This panel shields a haul truck's engine air cleaners from the right front tyre and carries them.

Datum: the deck's underside, on the truck's centreline above the front axle. "Out" is to the right.

- Two air cleaners bolt to an upright face 1,700 mm ahead, 3,124 and 3,679 mm out and 545 mm down. Each has a 244 mm outlet and four M12 screws on a 380 mm circle.
- A dust box is welded in front, 2,900 to 3,925 mm out and 820 to 1,130 mm down.
- Two rubber flaps hang 2,200 mm ahead, 2,880 and 3,640 mm out. Each has three M12 bolts 280 mm apart, 1,720 mm down.
- Braces to the deck stand behind, 2,910 and 3,915 mm out. They end 1,130 mm down.
- The tyre has a radius of 1,890 mm, its axis 2,990 mm down. It rises 274 mm, comes 41 mm forward as it does, and steers.
- Load: about 250 kg, shaken. 30 a year.

The braces carry the weight of air cleaners and dust box to the deck, so the panel can be thin there: 6 mm S355, laser-cut and bent in one piece, with no die.

From the top, a 90 mm flange is welded under the deck. The upright face drops 1,140 mm and takes the air cleaners. The sheet then slopes forward over the tyre to 2,200 mm ahead, and ends in an upright lip of 160 mm for the flaps. All bends have a 12 mm inside radius.

The slope keeps about 2,510 mm from the wheel's axis at rest. With the wheel up 274 mm, 41 mm forward and straight ahead, some 390 mm remain for steering and roll.

The lower part is 1,540 mm wide, from 2,500 to 4,040 mm out. The upper part starts at 2,890 mm, just inside the inner brace. Outlets and screw holes go through the flat faces, clear of the bends.

Below the braces, the bare sheet would be too weak. The slope (47 kg, 250 mm ahead of the bend) and the lip with its flaps (40 kg, 500 mm ahead) would put 311 N m on 1,150 mm of 6 mm sheet, or 45 MPa at rest. Shaking of half a g either way would make that a range of 45 MPa, about all that the dust box's weld beside the bend endures, and a rough road gives more.

So two ribs of the same sheet, 3 kg each, stand on the slope in line with the braces, from 35 to 450 mm ahead of the bend. They are welded to the slope and to the dust box's floor, and the box, 310 mm high, leads the moment past the bend to the braces with a pull and a push of about 1 kN. The slope is then stressed most where it overhangs the inner rib by 410 mm: 21 kg put 42 N m on 540 mm of sheet, or 13 MPa at rest. The ribs' tops end 300 mm ahead, so that a spanner still reaches the screws under the box.

The part in FreeCAD (millimetres):

```python
"""Right fender, drawn as the left one and then mirrored.

The sizes are the truck's: x to the left, y to the rear, z up from the ground under the front axle; the deck's underside is at z = 4880.
In the finished part x runs to the rear from the front axle, y up from the ground, and z toward the truck's centreline from the panel's middle, 3270 out.
"""

import FreeCAD as App
import Part
from FreeCAD import Vector
from math import atan2, cos, dist, radians, sin, tan

CLEAR = {8: 9, 12: 13.5, 16: 17.5, 20: 22, 24: 26, 30: 33}  # ISO 273 clearance holes
FLAP_HOLES = [(-280, 0), (0, 0), (280, 0)]
DECK_Z, DECK_T = 4890, 10
FENDER, FENDER_X, FENDER_NECK, FENDER_T = [(-1700, DECK_Z - DECK_T), (-1700, 3740), (-2200, 3270), (-2200, 3110)], (2500, 4040), 2890, 6
FRONT_FLAPS_X = (2880, 3640)
FRONT_FLAP_Z = 3160
CLEANERS_X = (3124, 3679)
CLEANER_Z = 4335
CLEANER_CIRCLE = 380
CLEANER_OUTLET = 250
FENDER_GUSSETS_X = (2910, 3915)  # the braces, and the ribs in line with them
DUST_BOX_Z = (3750, 4060)
FENDER_RIB_FOOT, FENDER_RIB_HEAD, FENDER_RIB_TOE = (50, 600), (35, 300), 20  # from the bend, along the slope and under the dust box; height of the front end


def seats(place, pattern):
    """Where bolt heads bear, for a pattern of holes."""
    return [place + Vector(0, y, x) for x, y in pattern]


def circle(d, count, start=0):
    """Points on a bolt circle: so many, evenly spaced."""
    angles = [start + 360 * k / count for k in range(count)]
    return [(d / 2 * cos(radians(a)), d / 2 * sin(radians(a))) for a in angles]


def mid(pair):
    return (pair[0] + pair[1]) / 2


def short_of(a, b, by):
    """The point that stops by short of b, coming from a."""
    return tuple(q + (p - q) * by / dist(a, b) for p, q in zip(a, b))


def outline(nodes):
    """A face drawn anticlockwise round corners (x, y) and rounded corners (x, y, radius)."""
    nodes = [(*n, 0)[:3] for n in nodes]
    corners = [Vector(x, y, 0) for x, y, _ in nodes]
    rounds = []
    for a, b, c, (_, _, r) in zip(corners[-1:] + corners, corners, corners[1:] + corners[:1], nodes):
        if r:
            u, v = (a - b).normalize(), (c - b).normalize()
            half = u.getAngle(v) / 2
            reach = r / tan(half)
            middle = b + (u + v).normalize() * (r / sin(half) - r)
            rounds.append((b + u * reach, middle, b + v * reach))
        else:
            rounds.append((b, None, b))
    edges = []
    for (start, middle, end), (following, _, _) in zip(rounds, rounds[1:] + rounds[:1]):
        if middle is not None:
            edges.append(Part.Arc(start, middle, end).toShape())
        edges.append(Part.LineSegment(end, following).toShape())
    return Part.Face(Part.Wire(edges))


def turning(a, b, c):
    """By how much a line through three points turns at the middle one; to the left is positive."""
    u, v = (b[0] - a[0], b[1] - a[1]), (c[0] - b[0], c[1] - b[1])
    return atan2(u[0] * v[1] - u[1] * v[0], u[0] * v[0] + u[1] * v[1])


def beside(a, b, left, along=0):
    """A point to the left of a, looking toward b, and moved along that way."""
    ux, uy = (b[0] - a[0]) / dist(a, b), (b[1] - a[1]) / dist(a, b)
    return a[0] + ux * along - uy * left, a[1] + uy * along + ux * left


def folded(points, t, r):
    """The section of a plate t thick, bent with the inside radius r, that lies to the left of the points."""
    right, left = [points[0]], [beside(points[0], points[1], t)]
    for a, b, c in zip(points, points[1:], points[2:]):
        turn = turning(a, b, c)
        right.append((*b, r + t if turn > 0 else r))
        left.append((*beside(b, c, t, t * tan(turn / 2)), r if turn > 0 else r + t))
    right.append(points[-1])
    left.append(beside(points[-1], points[-2], -t))
    return outline(right + left[::-1])


def plate(face, t, z=0):
    """The face, t thick about the height z."""
    return face.translated(Vector(0, 0, z - t / 2)).extrude(Vector(0, 0, t))


def drilled(d, depth, places):
    """Holes to the rear from the given places."""
    return [Part.makeCylinder(d / 2, depth, place, Vector(1, 0, 0)) for place in places]


CLEANERS = [Vector(FENDER[0][0], CLEANER_Z, x - mid(FENDER_X)) for x in CLEANERS_X]
FRONT_FLAPS = [Vector(FENDER[2][0], FRONT_FLAP_Z, x - mid(FENDER_X)) for x in FRONT_FLAPS_X]

waist = short_of(FENDER[2], FENDER[1], 150)
width, cut = FENDER_X[1] - FENDER_X[0], FENDER_NECK - FENDER_X[0]
notch = [beside(waist, FENDER[2], -100), beside(waist, FENDER[2], 100), (FENDER[0][0] + 100, FENDER[1][1]), (FENDER[0][0] + 100, DECK_Z), (waist[0] - 100, DECK_Z)]
near, far = FENDER_RIB_FOOT
# The ribs' feet are drawn half into the sheet, so that they join it
rib = [beside(FENDER[1], FENDER[2], left, along) for left, along in ((-FENDER_RIB_TOE, far), (FENDER_T / 2, far), (FENDER_T / 2, near))]
rib += [(FENDER[1][0] - ahead, DUST_BOX_Z[0]) for ahead in FENDER_RIB_HEAD]

part = plate(folded([(FENDER[0][0] + 90, FENDER[0][1])] + FENDER, FENDER_T, 12), width)
part = part.cut(plate(outline(notch), cut, (cut - width) / 2))
part = part.multiFuse([plate(outline(rib), FENDER_T, x - mid(FENDER_X)) for x in FENDER_GUSSETS_X]).removeSplitter()
holes = drilled(CLEANER_OUTLET, FENDER_T, CLEANERS)
holes += drilled(CLEAR[12], FENDER_T, [seat for place in CLEANERS for seat in seats(place, circle(CLEANER_CIRCLE, 4, 45))]
                 + [seat for place in FRONT_FLAPS for seat in seats(place, FLAP_HOLES)])
part = part.cut(holes)

result = part.mirror(Vector(0, 0, 0), Vector(0, 0, 1))
Part.show(result)
```
